The rear wall of our camera robot is 1.5 mm sheet, and it carries the switches, charging sockets, antennas and carrying handle. Design the outer panel that backs it up and gives these fittings a clean face.

Positions are from the wall's middle, across and up:
- M3 screws at 0 and ±91.5, at heights ±12.5. The outer threads sit in bent tabs, so they scatter a little.
- 19 mm switches at ±18, -1, with 22 mm flanges.
- M10 sockets at ±39, -4, with 14 mm flanges.
- Handle posts, 10 mm across with M4 screws, at ±61, +11.5.
- Antenna sockets with 6.35 mm threads at ±75, 0.

The handle pulls straight out with 135 N. The wall is 203 mm wide, and its face ends at sloping bends, whose corner lines are 38 mm apart. Their outside radius is 3 mm, which leaves a flat 35.5 mm high. The panel sees rain and knocks. Build rate: 100 a year.

A second flat skin does the job: 1.5 mm 5052, laser-cut, which doubles the wall to 3 mm wherever a fitting is clamped. Each handle post pulls 67.5 N through both sheets, and the panel needs no ribs.

The outline is 199 x 37 mm with 5 mm corners. That stays within the wall's 203 mm and the 38 mm between its bends' corner lines. Each long edge reaches 0.7 mm past the flat, where the bend has fallen away by only 0.1 mm, so the panel still lies flat on the wall. The height is needed: the handle posts' feet reach 16.5 mm above the middle, and the panel's edge is at 18.5 mm.

The six fixing holes are 3.8 mm for M3, so the scatter of the bent tabs doesn't keep a screw from its thread. The fitting holes are close to their threads: 19.2, 10.2, 4.5 and 6.5 mm. The narrowest web between a switch and a socket is 6.5 mm, and their flanges don't touch.

The part in OpenSCAD (millimetres):

```openscad
// Tail panel.

$fn = 96;

SIDES = [-1, 1];
M3_WIDE = 3.8;
M4_CLEAR = 4.5;
PANEL_T = 1.5;
PANEL_W = 199;
PANEL_H = 37;
PANEL_R = 5;
FACE_X = 91.5;
FACE_Z = 12.5;
FACE_HOLES = [for (x = [-FACE_X, 0, FACE_X], z = SIDES) [x, z * FACE_Z]];
SWITCH = [18, -1, 19.2];  // 19 mm panel switch
CHARGE = [39, -4, 10.2];  // keyed M8 A socket of 4 contacts for a 3S balance charger, which takes no barrel plug
HANDLE = [61, 11.5, M4_CLEAR];
AERIAL = [75, 0, 6.5];  // SMA bulkhead socket
TAIL_FITTINGS = [SWITCH, CHARGE, HANDLE, AERIAL];

// Each fitting on both sides of an end face.
function pairs(fittings) = [for (f = fittings, side = SIDES) [side * f[0], f[1], f[2]]];

module rounded_rectangle(w, h, r) {
    offset(r = r)
        square([w - 2 * r, h - 2 * r], center = true);
}

module panel() {
    linear_extrude(height = PANEL_T)
        difference() {
            rounded_rectangle(PANEL_W, PANEL_H, PANEL_R);
            for (p = FACE_HOLES)
                translate(p)
                    circle(d = M3_WIDE);
            for (f = pairs(TAIL_FITTINGS))
                translate([f[0], f[1]])
                    circle(d = f[2]);
        }
}

panel();
```
